In the frame of an overhead trolley, this bar joins two hanging points to the centre frame. Measured from its middle, steel lugs 50 wide are fixed to its inner side at 255 either way, each bringing up to 740 N, and a 5 mm tie plate lies on its top with M8 holes at -115, 0 and 115. The frame must come apart for transport at the tie plate, works indoors and should be light; the workshop makes 120 bars a year.

The bar bends between each lug and the nearest tie bolt: 740 N × 140 mm is 104 N m. A 35 mm square tube with 3 mm walls takes this at about 41 MPa, even at the bolt holes. It is S235, which welds readily to the lugs, and needs only sawing and drilling.

M8 bolts pulled tight across a hollow tube would bow its walls in. Each therefore passes through a steel sleeve. The top wall has 12.2 mm holes to let the 12 mm sleeves in, and the bottom wall has 9 mm holes that hold them back. A 32 mm sleeve then ends flush with the top, under the tie plate.

At 604 long, the bar runs 22 mm past each lug, which leaves room for the weld and for an end plug.

The part in CadQuery (millimetres):

```python
"""Side bar."""

import cadquery as cq

CLEARANCE = {4: 4.5, 5: 5.5, 6: 6.6, 8: 9, 10: 11, 12: 13.5}

TUBE = 35
TUBE_WALL = 3
TUBE_R = 4.5
SLEEVE = (8.4, 12, TUBE - TUBE_WALL)  # carries a bolt's pull across the tube
SIDE_BAR_L = 604
TIE_BOLTS = (-115, 0, 115)


def tube(length, w, h, wall=TUBE_WALL, r=TUBE_R):
    bore = cq.Workplane().box(length, w - 2 * wall, h - 2 * wall).edges("|X").fillet(r - wall)
    return cq.Workplane().box(length, w, h).edges("|X").fillet(r).cut(bore)


length = SIDE_BAR_L
w = TUBE
h = TUBE
spots = [(x, 0) for x in TIE_BOLTS]

# M8 bolts across the square tube; their sleeves go in through the upper wall
result = (
    tube(length, w, h)
    .faces(">Z").workplane(origin=(0, 0, 0))
    .pushPoints(spots).hole(SLEEVE[1] + 0.2, TUBE_WALL + 1)
    .faces("<Z").workplane(origin=(0, 0, 0))
    .pushPoints(spots).hole(CLEARANCE[8], TUBE_WALL + 1)
)
```
